- Carries the two free-running front wheels of a toy car.
- Datum: the car's middle.
- Runs in two plain 2.2 mm holes in plastic walls, whose bearing edges lie 9.7 mm either side.
- Each wheel has a blind bore from 22 to 30 mm out: 2.1 mm wide, with soft ribs on a 1.9 mm circle. A child presses it on by thumb, below 50 N, and it must not turn or slip off.
- Loose spacers of 2.5 mm bore slide on before the wheels.
- A leaning hand puts 12.5 N on each wheel, 33.5 mm out.
- Outdoor use; 20,000 a year.

The leaning hand decides the diameter. The moment is 12.5 × (33.5 - 9.7) = 298 N mm, which gives 380 MPa in a 2 mm shaft. Drawn C45 wire bears that. At 1.5 mm it would be 900 MPa. The 2 mm shaft also runs freely in the 2.2 mm holes.

The length is 60 mm, so the ends reach the floors of both wheel bores and tell the child when the wheel is home. Both ends are alike and have a 0.3 mm chamfer, formed by pointing the cut wire in one blow. The axle can go in either way round.

From each end, a plain pilot of 4.5 mm steers the wheel straight before its ribs meet a 3 mm straight knurl, which keeps it from turning. Nickel plating protects the wire outdoors.

The part in CadQuery (millimetres):

```python
"""Axle."""

import cadquery as cq

LEAD_IN = 0.3
SHAFT_D = 2
AXLE_L = 60

# Knurled where the wheels are pressed on; the knurls are drawn plain
axle = (
    cq.Workplane("XY")
    .circle(SHAFT_D / 2)
    .extrude(AXLE_L / 2, both=True)
    .faces("<Z or >Z")
    .edges()
    .chamfer(LEAD_IN)
)

result = axle
```
